This part closes the back of a robotic hand and carries its circuit board. The datum is the wrist's centre: x toward the little finger, y toward the palm, z toward the knuckles.

- The palm's rim lies at y = 3. The hand is about 55 mm wide at the wrist and 85 mm at the knuckles, and its back reaches y = -20.5.
- Three 2.5 mm screws come from the palm at (x, z) = (-16, 3), (20, 4.5) and (36, 43). The two lower ones pass through the spigot of the hand's stand, whose face also lies at y = 3.
- The cover's lower edge meets the stand on a plane that crosses the datum's axis at z = -2 and rises 5° toward the little finger.
- The board's back face is at y = -10. A vented lid's bosses end at y = -16.2. Both are fixed at (-21, 44.5), (15, 44.5), (-21, 70) and (9, 70) by 2 mm screws, which enter from the board's side.
- The index finger's horns turn at x = -43 and -30.6, z = 87 and 100. They sweep a radius of up to 14 mm, beyond the hand's outline. Five more horns turn at z = 87 to 101, from x = -18 to 31, and all but the first lie under the cover; their faces are at y = -11.8, and their ball studs reach y = -16.8.
- A USB plug and a stop switch need access on the little finger's side. A 10 mm grommet hole is shared with the palm at x = 33, z = 10.

It carries only handling loads, indoors. Fifty a year.

A cover with no working load can be thin: PLA, 1.6 mm thick, following the outline of the hand. It is printed standing on its rim, so the supports mark only the inside.

The board and the lid share their four screw positions. I put a 5.6 mm lug at each, 6.2 mm high, which fills the space between them. One screw then goes through board and lug into the lid, and clamps all three. Arms tie the lugs to the shell across the large opening under the lid.

The index horns sweep outside the hand's outline, so no shell on that outline could cover them. The cover is cut away there instead, and the cut also opens over the horn at x = -18, which swings toward them. Openings on the other side let in the USB plug and a fingertip for the switch.

The three fixing screws form their threads in 2 mm pilots in bosses that end at the seam. The seam also runs through the grommet hole, so the grommet goes in with the harness already plugged.

The model, in build123d:

```python
"""Back cover."""

import functools
import math
from bisect import bisect
from itertools import accumulate
from build123d import *

CUT = Mode.SUBTRACT
WALL, COVER_WALL = 2, 1.6
SMALL_CLEAR = 2.3
LARGE_PILOT = 2
WRIST_TILT = 5
WRIST_LIP = 1.2
SEAM_Y = 3
PALM_ROWS = [(-8, -25, 28, -15, 20, (3, 3), SEAM_Y), (8, -27.5, 33, -16.5, 22, (3.2, 3), SEAM_Y), (28, -29.5, 37, -17.5, 23, (3.8, 3), SEAM_Y),
             (52, -33.5, 43, -18.5, 23, (4.5, 3), SEAM_Y), (76, -38, 45, -20, 23, (6, 4.2), SEAM_Y), (98, -40, 45.5, -20.5, 23, (6, 4.5), SEAM_Y),
             (124, -40, 45.5, -20.5, 23, (6, 4.5), SEAM_Y)]
COVER_EDGE = [(-25.5, 118.5), (3, 119), (25, 117), (47, 112)]
INDEX_WINDOW = [(-17.5, 87.5), (-29, 86), (-33.5, 84), (-33.5, 75), (-60, 75)]
COVER_SCREWS = [(-16, 3), (20, 4.5)]
SIDE_SCREW = (36, 43)
BOSS_D = 5.6
OUTLET_AT, OUTLET_DROOP = (33.1, 1, 10), 11  # the harness leaves here, on the little finger's side
GROMMET_HOLE = 10
GROMMET_D = 14
GROMMET_PANEL = 1.5
GROMMET_FLANGE = 2
BOX_X = -3
BOX_Z = (38, 86)
BOX_WIDTHS = (50, 57)
BOX_R = 7
BOX_WALL = 1.6
BOX_LEDGE = [(-11.8, 47), (-16.6, 72)]
BOARD_Y, BOARD_Z, BOARD_T = -8.4, 57.5, 1.6
BOARD_HOLES = [(-18, -13), (18, -13), (-18, 12.5), (12, 12.5)]
BOX_SEAT = -16.2  # the lid's bosses stand on the cover's lugs here
NANO_SIZE = (43.2, 17.8, 1.6)
NANO_UP = 2.5
USB_SOCKET = (7.7, 4, 9)
USB_GRIP = (11, 7, 14)
SWITCH_AT = (41.2, 11.4)


def sin(degrees):
    return math.sin(math.radians(degrees))


def cos(degrees):
    return math.cos(math.radians(degrees))


def frame(origin, z_dir, x_dir=None):
    return Location(Plane(origin, x_dir=x_dir, z_dir=z_dir))


def point(place, *at):
    return (place * Pos(*at)).position if at else place.position


def way(place, *direction):
    return point(place, *direction) - place.position


def block(x, y, z, mode=Mode.ADD, place=Location()):
    """A box between three pairs of limits."""
    with Locations(place * Pos(sum(x) / 2, sum(y) / 2, sum(z) / 2)):
        Box(abs(x[1] - x[0]), abs(y[1] - y[0]), abs(z[1] - z[0]), mode=mode)


def boss(at, along, d, length, mode=Mode.ADD):
    with Locations(frame(at, along)):
        Cylinder(d / 2, length, align=(Align.CENTER, Align.CENTER, Align.MIN), mode=mode)


def holes(listed):
    """Holes given as (mouth, direction, diameter, depth)."""
    for hole in listed:
        boss(*hole, mode=CUT)


def webbed(*chains):
    """A sketch of circles (x, y, radius); the neighbours of a chain are joined along their tangents."""
    with BuildSketch() as sketch:
        for chain in chains:
            for x, y, r in chain:
                with Locations((x, y)):
                    Circle(r)
            for (x0, y0, r0), (x1, y1, r1) in zip(chain, chain[1:]):
                heading, spread = math.atan2(y1 - y0, x1 - x0), math.acos((r0 - r1) / math.hypot(x1 - x0, y1 - y0))
                ends = [(x0, y0, r0, -1), (x1, y1, r1, -1), (x1, y1, r1, 1), (x0, y0, r0, 1)]
                Polygon(*[(x + r * math.cos(heading + s * spread), y + r * math.sin(heading + s * spread)) for x, y, r, s in ends], align=None)
    return sketch.sketch


def outline(corners, radius=0):
    if sum(a[0] * b[1] - a[1] * b[0] for a, b in zip(corners, [*corners[1:], corners[0]])) < 0:
        corners = corners[::-1]
    with BuildSketch() as sketch:
        Polygon(*corners, align=None)
        if radius:
            fillet(sketch.vertices(), radius)
    return sketch.sketch


def across_x(sketch, x, mode=Mode.ADD, place=Location()):
    """A profile in (y, z), extruded between two x."""
    extrude(place * Plane.YZ.offset(x[0]).location * sketch, amount=x[1] - x[0], dir=way(place, 1, 0, 0), mode=mode)


def across_y(sketch, y, mode=Mode.ADD, place=Location()):
    """A profile in (x, z), extruded between two y."""
    extrude(place * Plane.XZ.offset(-y[0]).location * sketch, amount=y[1] - y[0], dir=way(place, 0, 1, 0), mode=mode)


def section(x, y0, y1, z0, z1, n, mid, side=0):
    """An outline across X; n is 2 for an ellipse and 6 for nearly a rectangle, above and below mid. side keeps one half."""
    y, half, edges = (y0 + y1) / 2, (y1 - y0) / 2, []
    for high, power in zip((z1 - mid, z0 - mid), n):
        turns = [k * 180 / 400 for k in range(401)]
        rise = [sin(t) ** (2 / power) if 0 < t < 180 else 0 for t in turns]
        fine = [Vector(x, y + half * math.copysign(abs(cos(t)) ** (2 / power), cos(t)), mid + high * r) for t, r in zip(turns, rise)]
        run = [0, *accumulate((b - a).length for a, b in zip(fine, fine[1:]))]
        spots = [(bisect(run, s := run[-1] * k / 12) - 1, s) for k in range(1, 12)]
        points = [fine[0], *(fine[i] + (fine[i + 1] - fine[i]) * ((s - run[i]) / (run[i + 1] - run[i])) for i, s in spots), fine[-1]]
        tangents = [Vector(0, 0, sense * high).normalized() * (run[-1] / 12) for sense in (1, -1)]
        edges.append(Edge.make_spline(points, tangents, parameters=list(range(13)), scale=False))
    return Wire([edges[side < 0], Edge.make_line((x, y0, mid), (x, y1, mid))] if side else edges)


def evenly(rows, count):
    """Rows at even steps, on curves that pass through the given ones without overshooting."""
    flat = [(*r[:5], *r[5], r[6]) for r in rows]
    steps = [math.hypot(b[0] - a[0], max(abs(v - u) for u, v in zip(a[1:5], b[1:5]))) for a, b in zip(flat, flat[1:])]
    rates = [[(v - u) / h for u, v in zip(a, b)] for a, b, h in zip(flat, flat[1:], steps)]
    slopes = [rates[0], *([2 * p * q / (p + q) if p * q > 0 else 0 for p, q in zip(a, b)] for a, b in zip(rates, rates[1:])), rates[-1]]
    out = []
    for i in range(count):
        s, k = i * sum(steps) / (count - 1), 0
        while k < len(steps) - 1 and s > steps[k]:
            s, k = s - steps[k], k + 1
        t, h = s / steps[k], steps[k]
        r = [(1 + 2 * t) * (1 - t) ** 2 * a + t * (1 - t) ** 2 * h * p + t * t * (3 - 2 * t) * b + t * t * (t - 1) * h * q
             for a, b, p, q in zip(flat[k], flat[k + 1], slopes[k], slopes[k + 1])]
        out.append((*r[:5], (r[5], r[6]), r[7]))
    return out


@functools.cache
def palm_skin(inset=0, side=0):
    """The body of the hand, or the room that lies inset under its skin; side 1 is the palm's half and -1 the back's."""
    upright = Plane((0, 0, 0), x_dir=(0, 0, 1), z_dir=(0, 1, 0))
    rows = [(z, x0 + inset, x1 - inset, y0 + inset, y1 - inset, n, mid - side * (inset > 0)) for z, x0, x1, y0, y1, n, mid in PALM_ROWS]
    return Solid.make_loft([upright * section(*row, side) for row in evenly(rows, 10)])


Y = (0, 1, 0)
Z = (0, 0, 1)
BACK = (0, -1, 0)
DOWN = (0, 0, -1)
WRIST = Pos(0, 0, -2) * Rot(0, -WRIST_TILT, 0)  # the plane between stand and hand
OUTLET = Pos(*OUTLET_AT) * Rot(0, 90 + OUTLET_DROOP, 0)


def below_wrist():
    block((-60, 60), (-60, 60), (-30, 0), CUT, WRIST)


def wrist_mouth(room):
    """Squares a wall's inner edge at the wrist."""
    mouth = room.intersect(Face.make_rect(100, 100, Plane(WRIST).offset(WRIST_LIP)))
    extrude(mouth.faces(), amount=2 * WRIST_LIP, dir=way(WRIST, *DOWN), mode=CUT)


def grommet_seat():
    """The hole of the harness's grommet, spot-faced on both sides; the seam runs through it."""
    outward = way(OUTLET, *Z)
    holes([(point(OUTLET), outward, GROMMET_D + 0.4, 3), (point(OUTLET), -outward, GROMMET_HOLE, 2),
           (point(OUTLET, 0, 0, -GROMMET_PANEL), -outward, GROMMET_D + 0.4, GROMMET_FLANGE + 1)])


def box_outline(inset=0):
    low, high = BOX_Z[0] + inset, BOX_Z[1] - inset
    narrow, wide = (width / 2 - inset for width in BOX_WIDTHS)
    return outline([(BOX_X - narrow, low), (BOX_X + narrow, low), (BOX_X + wide, high), (BOX_X - wide, high)], max(BOX_R - inset, 2))


BOX_POSTS = [(BOX_X + x, BOARD_Z + y) for x, y in BOARD_HOLES]
USB_Y = BOARD_Y - BOARD_T - NANO_UP - NANO_SIZE[2] - USB_SOCKET[1] / 2
BOX_SIDE = BOX_X + sum(BOX_WIDTHS) / 4

board_face = BOARD_Y - BOARD_T
with BuildPart() as cover:
    add(palm_skin(0, -1))
    add(palm_skin(COVER_WALL, -1), mode=CUT)
    wrist_mouth(palm_skin(COVER_WALL, -1))
    across_y(box_outline(BOX_WALL + 0.4), (-30, board_face + 2), CUT)
    across_x(outline([*BOX_LEDGE, *[(-30, z) for _, z in BOX_LEDGE[::-1]]]), (-31, -26), CUT)  # blunts the opening's edge under the lid
    for x, z in BOX_POSTS:  # lugs between the board and the lid
        boss((x, BOX_SEAT, z), Y, BOSS_D, board_face - BOX_SEAT)
    with BuildPart(mode=Mode.PRIVATE) as arms:
        for x, z in BOX_POSTS:
            edge = (BOX_X + math.copysign(BOX_WIDTHS[1] / 2, x), z) if z < BOARD_Z or x < 0 else (x + 4.5, BOX_Z[1])
            across_y(webbed([(x, z, BOSS_D / 2 - 0.2), (*edge, 2.4)]), (BOX_SEAT, board_face - 0.4))
            boss((edge[0], BOX_SEAT + 1, edge[1]), BACK, 4.4, 8)
        block((-60, 60), (BOX_SEAT + 3.1, 0), (BOX_Z[1] - 12, 130), CUT)  # the horns pass here
        for x, z in COVER_SCREWS:
            boss((x, SEAM_Y, z), BACK, BOSS_D, 30)
        x, z = SIDE_SCREW
        across_y(webbed([(x, z, BOSS_D / 2), (x + 8, z, BOSS_D / 2 + 1)]), (-30, SEAM_Y))
        add(palm_skin(WALL / 2, -1), mode=Mode.INTERSECT)
        block((-60, 60), (SEAM_Y, 10), (-20, 130), CUT)
    add(arms.part)
    across_y(outline([*INDEX_WINDOW[::-1], *COVER_EDGE, (47, 130), (-60, 130)]), (-30, 10), CUT)
    below_wrist()
    holes([((x, BOX_SEAT - 5, z), Y, SMALL_CLEAR, 15) for x, z in BOX_POSTS])
    holes([((x, SEAM_Y, z), BACK, LARGE_PILOT, 10) for x, z in COVER_SCREWS] + [((SIDE_SCREW[0], SEAM_Y, SIDE_SCREW[1]), BACK, LARGE_PILOT, 9)])
    block((BOX_SIDE - 4, 60), (-30, USB_Y + USB_GRIP[1] / 2 + 0.5), (BOARD_Z - USB_GRIP[0] / 2 - 0.7, BOARD_Z + USB_GRIP[0] / 2 + 0.7), CUT)
    block((BOX_SIDE - 4, 60), (-30, board_face + 2), (BOARD_Z + USB_GRIP[0] / 2, BOARD_Z + SWITCH_AT[1] + 7), CUT)  # a fingertip's way to the switch
    boss(point(OUTLET), way(OUTLET, *DOWN), GROMMET_D + 2, GROMMET_PANEL)
    block((0, 60), (SEAM_Y, 20), (-20, 30), CUT)
    grommet_seat()

result = cover.part
```
